Cover for the front and sides of a humanoid robot's right lower leg; ten a year. Datum: the knee axis, in the middle of the shank.

- The shank is 27 mm wide at the knee. The thigh's cover has a slot 36 wide, in which this cover's top moves as the knee bends.
- A 78 mm drive drum crosses the calf, 10 behind and 105 below. It stands 43.5 out on the inner side, with its plug at the upper rear.
- On the outer side a crank turns on the same axis, from 25 to 38 out, and drives a rod that runs down behind the shin.
- Fixing: M3 threads in both sides of the shank, which is 19 wide there, at 16 ahead / 218 below and 4 behind / 292 below.
- The foot's instep swings up to 340 below at 18 ahead, and higher further forward.
- It must go on from the front with drive and cables fitted. Knocks only.

The cover has to slip over a fitted leg, so it is a shell that is open at the back. It is printed in PA12 powder, with a 2.5 mm wall, and painted; ten a year, in a shape with undercuts, rule out a mould.

It runs from 33 above the knee to 338 below. The top is the tight place: at 34 to 34.6 wide it has about 1 mm to the shank inside and 0.7 to the thigh cover's slot outside. Below the knee it swells to about 70 round the calf, then narrows to 32 at the ankle.

On the inner side a notch with a radius of 41 leaves 2 mm round the drum. It is open to the rear, so the cover passes drum and plug from the front. The outer side is cut away where the crank's end and the rod swing.

Four pillars, 10 across, reach in to the shank, where M3 screws clamp 5 mm of nylon. There is also a window, 20 by 22, in front just above the knee axis, and a 3 mm slit from each lower screw to the rear edge.

The part in CadQuery (millimetres):

```python
"""Shank cover right."""

import math
import cadquery as cq

CLEARANCE = 3.4
COUNTERBORE = 6.5
BOSS = 10
COVER_WALL = 2.5
SMALL_D = 78                # outside diameter of the ankle pitch drive
SHIN_X = 9.5
CALF, CALF_X = (10, -105), (18, 24)  # ankle pitch drive, and the ring that carries it
SHANK_COVER_SCREWS = [(-16, -218), (4, -292)]
GRIP = 5                    # of the cover under the screw heads


def rounded(plane, points):
    """A polygon of (x, y) or (x, y, corner radius), drawn on a workplane."""
    corners = [cq.Vector(*p[:2]) for p in points]
    for k, (p, at) in enumerate(zip(points, corners)):
        r = p[2] if len(p) > 2 else 0
        start = at
        if r:
            a, b = (corners[k - 1] - at).normalized(), (corners[(k + 1) % len(points)] - at).normalized()
            half = math.acos(a.dot(b)) / 2
            back = r / math.tan(half)
            start, end = at + a * back, at + b * back
            middle = at + (a + b).normalized() * (r / math.sin(half) - r)
        plane = plane.lineTo(start.x, start.y) if k else plane.moveTo(start.x, start.y)
        if r:
            plane = plane.threePointArc((middle.x, middle.y), (end.x, end.y))
    return plane.close()


def evenly(rows, step=16):
    """Rows at even steps, on curves that pass through the given ones and never overshoot them."""
    gaps = [math.hypot(b[0] - a[0], max(abs(v - u) for u, v in zip(a[1:5], b[1:5]))) for a, b in zip(rows, rows[1:])]
    rates = [[(v - u) / h for u, v in zip(a, b)] for a, b, h in zip(rows, rows[1:], gaps)]
    slopes = [rates[0], *([2 * p * q / (p + q) if p * q > 0 else 0 for p, q in zip(a, b)] for a, b in zip(rates, rates[1:])), rates[-1]]
    out, count = [], max(round(sum(gaps) / step), 4)
    for i in range(count + 1):
        s, k = i * sum(gaps) / count, 0
        while k < len(gaps) - 1 and s > gaps[k]:
            s, k = s - gaps[k], k + 1
        t, h = s / gaps[k], gaps[k]
        out.append([(1 + 2 * t) * (1 - t) ** 2 * a + t * (1 - t) ** 2 * h * p + t * t * (3 - 2 * t) * b + t * t * (t - 1) * h * q
                    for a, b, p, q in zip(rows[k], rows[k + 1], slopes[k], slopes[k + 1])])
    return out


def skin(rows, wall=0.0, creases=()):
    """A body lofted along z through bevelled sections (z, x0, x1, y0, y1, front bevel in x and y, rear bevel in x and y, corner radius); it folds at the creases.
    With wall: the room inside it, which runs out at both ends."""
    folds = [0, *(k for k, row in enumerate(rows) if row[0] in creases), len(rows) - 1]
    runs = [evenly(rows[a:b + 1]) if b - a > 1 else [list(r) for r in rows[a:b + 1]] for a, b in zip(folds, folds[1:])]
    if wall:
        for run, end, inner in ((runs[0], 0, 1), (runs[-1], -1, -2)):
            gap = abs(run[inner][0] - run[end][0])
            run[end] = [u - (v - u) / gap for u, v in zip(run[end], run[inner])]
    line = [runs[0][0], *(row for run in runs for row in run[1:])]
    wires = []
    for k, (z, *sides, fx, fy, bx, by, r) in enumerate(line):
        a, b = line[max(k - 1, 0)], line[min(k + 1, len(line) - 1)]
        x0, x1, y0, y1 = (v + (-1) ** i * wall * min(math.hypot(1, (b[i + 1] - a[i + 1]) / (b[0] - a[0])), 2) for i, v in enumerate(sides))
        fx, fy, bx, by = (v * (1 - 0.55 * wall / max(w, v)) for v, w in ((fx, fy), (fy, fx), (bx, by), (by, bx)))
        corners = [(x0, y0 + fy), (x0 + fx, y0), (x1 - fx, y0), (x1, y0 + fy), (x1, y1 - by), (x1 - bx, y1), (x0 + bx, y1), (x0, y1 - by)]
        wires.append(rounded(cq.Workplane("XY", origin=(0, 0, z)), [(*c, max(r - wall, 1)) for c in corners]).val())
    starts = [sum(len(run) - 1 for run in runs[:k]) for k in range(len(runs))]
    first, *rest = [cq.Solid.makeLoft(wires[k:k + len(run)]) for k, run in zip(starts, runs)]
    return cq.Workplane(obj=first.fuse(*rest) if rest else first)


SHANK_ROWS = [(33, -17, 17, -46, 60, 2, 2, 4, 4, 2), (3, -17.3, 17.3, -59, 60, 2, 2, 4, 4, 2), (-22, -25, 25, -61, 60, 7, 10, 4, 4, 5), (-70, -34, 36, -59, 60, 12, 16, 4, 4, 6),
              (-122, -34, 37, -52, 60, 12, 16, 4, 4, 6), (-146, -31, 36, -46, 60, 10, 14, 4, 4, 6), (-178, -24, 25, -37, 60, 9, 12, 4, 4, 6), (-250, -19, 19, -26, 60, 7, 9, 4, 4, 5), (-338, -16, 16, -18, 60, 4, 4, 4, 4, 4)]
SHANK_CREASES = (3, -122)
KNEE_WINDOW = (10, 6, 28)
CALF_OPENING = [(-18, -20), (-40, -38, 6), (4, -69, 40), (26, -103), (60, -103), (60, -20)]  # on the outer side, where the drive's ring and the crank show
SHANK_SLIT = 3              # from the lower screw to the rear edge
SHANK_COVER_SIDE = [(-90, 33), (-35, 33), (-31, -2, 10), (-22, -27, 12), (14, -38, 6), (24, -80, 10), (24, -150, 20), (19, -180, 20), (14, -338, 3), (-90, -338)]


def across(x):
    """A workplane in (y, z) that looks along +x."""
    return cq.Workplane("YZ", origin=(x, 0, 0))


def make_shank_cover_left():
    head = SHIN_X + GRIP

    # pillars round the screws
    bosses = across(SHIN_X).pushPoints(SHANK_COVER_SCREWS).circle(BOSS / 2).extrude(GRIP + 20)
    bosses = bosses.mirror("YZ", union=True)
    room = skin(SHANK_ROWS, COVER_WALL, SHANK_CREASES).cut(bosses)

    side = rounded(across(-60), SHANK_COVER_SIDE).extrude(120)
    cover = skin(SHANK_ROWS, creases=SHANK_CREASES).cut(room).intersect(side)

    # the drive's lid and plug
    drive = (
        across(-60)
        .polyline([CALF, (80, CALF[1]), (80, CALF[1] + 30)])
        .close()
        .offset2D(SMALL_D / 2 + 2, "arc")
        .extrude(60)
    )
    opening = rounded(across(CALF_X[0]), CALF_OPENING).extrude(60 - CALF_X[0])

    half, low, high = KNEE_WINDOW
    window = (
        cq.Workplane("XY")
        .box(2 * half, 40, high - low)
        .edges("|Y")
        .fillet(2)
        .translate((0, -50, (low + high) / 2))
    )
    cover = cover.cut(drive).cut(opening).cut(window)

    # counterbored screw holes, and the slits behind the lower ones
    y, z = SHANK_COVER_SCREWS[1]
    slit = across(head).center((y + 40) / 2, z).slot2D(40 - y + SHANK_SLIT, SHANK_SLIT).extrude(60 - head)
    holes = across(SHIN_X).pushPoints(SHANK_COVER_SCREWS).circle(CLEARANCE / 2).extrude(GRIP)
    sinks = across(head).pushPoints(SHANK_COVER_SCREWS).circle(COUNTERBORE / 2).extrude(20)
    for tool in (slit, holes, sinks):
        cover = cover.cut(tool).cut(tool.mirror("YZ"))
    return cover


result = make_shank_cover_left().mirror("YZ")
```
